At each end of a rotary drive's swing, this lever lands on a steel stop and holds the shaft there. Heights count from the rear bearing's inner ring, 17.9 mm across, on which the lever must bear; a circlip holds it at 15 mm. The housing's end face lies at 2 mm, with a 27 mm opening round the ring. The shaft is 15 mm, with eight grooves 2.5 mm wide and 6.65 mm from the axis, and one land cut down to 7.1 mm in line with the arm. The stops' noses are 8.8 mm across, centred 28 mm from the axis at 9.8 mm height; trimming changes the meeting angle by 6°. Each pushes with up to 320 N. The stop holders pass 15.6 mm from the axis. A 4 x 2 mm magnet must face the rear for a switch. Fitters push the lever on by hand, 4,000 times a year.

The lever is a flat shape with one splined hole, so I mill it from 6061-T6 bar, broach it and anodise it.

The body is 12.5 mm thick. A boss of 17.8 mm reaches 2.5 mm further to the bearing and touches only its inner ring. The hub is 26.5 mm across and clears the passing holders by 2.3 mm.

The stops meet the arm at a changing angle. A flat flank would strike with its edge at most settings, so both flanks are crowned to a 24 mm radius where they land. The arm tapers from about 10 mm at the hub to 6.6 mm at the crown. With 320 N near its tip, it sees at most about 30 MPa.

The bore has 0.12 mm of play, so the lever slides on by hand. This costs about 1° of free movement. The magnet's pocket, 4.1 mm wide and 2 mm deep, lies 29.3 mm from the axis.

The part in CadQuery (millimetres):

```python
"""Lever.

z = 0 is the body's underside, 2.5 mm above the bearing's inner ring, and z points to the rear.
LEVER_Z and FACE_Z count from a plane 27.5 mm below that ring.
"""

from math import sqrt
import cadquery as cq

LEAD_IN = 0.3
BEARING_ID = 15
FACE_Z = 29.5
MOUTH_H = 2
NICKEL = 0.005
JOURNAL_D = BEARING_ID - 0.01 - 2 * NICKEL
SPLINES = 8
SPLINE_W = 2.5
SPLINE_PHASE = 22.5
MASTER_R, MASTER_W = 7.1, 4  # the shaft's land in line with the arm is cut down, so that the lever goes on in one position only
LEVER_PLAY = 0.12
SPLINE_BORE = 13.8
SHOULDER_D = 17.8
LEVER_Z, LEVER_T, LEVER_HUB_D, LEVER_FILLET, ARM_BLEND = 30, 12.5, 26.5, 3.5, 10
ARM_ROOT_W, ARM_TAPER_END, ARM_CORNER, ARM_TIP = 10.2, 25, 32.4, 33.8
CROWN_W, CROWN_AT, CROWN_R = 6.6, 28, 24  # the flanks are crowned, so that no edge strikes a stop's nose at any trim
CROWN_X = CROWN_W / 2 - CROWN_R  # of a crown's centre
LEVER_BOSS_H = LEVER_Z - FACE_Z + MOUTH_H  # reaches the rear bearing's inner ring
MAGNET_L = 2
MAGNET_R = 29.3
MAGNET_HOLE = 4.1


def spline_bore(play, arm):
    """The lever's splined hole; the flat for the cut-down land lies toward the arm, along +y (1) or -y (-1)."""
    length = 2 * LEVER_T
    splines = (
        cq.Workplane("XY")
        .polarArray(BEARING_ID / 2, SPLINE_PHASE, 360, SPLINES)
        .rect(BEARING_ID / 2, SPLINE_W - play)
        .extrude(length, both=True)
    )
    flat = (
        cq.Workplane("XY")
        .center(0, arm * (MASTER_R + play / 2 + MASTER_W / 2))
        .rect(MASTER_W, MASTER_W)
        .extrude(length, both=True)
    )
    core = cq.Workplane("XY").circle(SPLINE_BORE / 2).extrude(length, both=True)
    return (
        cq.Workplane("XY")
        .circle((JOURNAL_D + play) / 2)
        .extrude(length, both=True)
        .cut(splines)
        .cut(flat)
        .union(core)
    )


def lever_body():
    """The arm points along -y."""
    (waist_x, waist_y), (corner_x, corner_y) = [
        (CROWN_X + sqrt(CROWN_R ** 2 - (r - CROWN_AT) ** 2), -r) for r in (ARM_TAPER_END, ARM_CORNER)
    ]
    arm = (
        cq.Workplane("XY")
        .moveTo(ARM_ROOT_W / 2, 0)
        .lineTo(ARM_ROOT_W / 2, 2 - LEVER_HUB_D / 2)
        .lineTo(waist_x, waist_y)
        .threePointArc((CROWN_W / 2, -CROWN_AT), (corner_x, corner_y))
        .lineTo(0, -ARM_TIP)
        .lineTo(-corner_x, corner_y)
        .threePointArc((-CROWN_W / 2, -CROWN_AT), (-waist_x, waist_y))
        .lineTo(-ARM_ROOT_W / 2, 2 - LEVER_HUB_D / 2)
        .lineTo(-ARM_ROOT_W / 2, 0)
        .close()
        .extrude(LEVER_T)
    )
    return (
        cq.Workplane("XY")
        .circle(LEVER_HUB_D / 2)
        .extrude(LEVER_T)
        .union(arm)
        .edges("|Z")
        .filter(lambda e: abs(e.Center().x) < ARM_ROOT_W and -LEVER_HUB_D / 2 < e.Center().y < 0)
        .fillet(LEVER_FILLET)
        .edges("|Z")
        .filter(lambda e: abs(e.Center().y + ARM_TAPER_END) < 1)
        .fillet(ARM_BLEND)
    )


boss = cq.Workplane("XY").circle(SHOULDER_D / 2).extrude(-LEVER_BOSS_H)

lever = (
    lever_body()
    .faces("|Z")
    .edges()
    .chamfer(LEAD_IN)
    .union(boss)
    .cut(spline_bore(LEVER_PLAY, -1))
    .faces("<Z")
    .workplane(origin=(0, 0, -LEVER_BOSS_H))
    .cskHole(SPLINE_BORE, BEARING_ID + 2 * LEAD_IN, 90)
    .faces(">Z")
    .workplane(origin=(0, -MAGNET_R, LEVER_T))
    .hole(MAGNET_HOLE, MAGNET_L)
)

result = lever
```
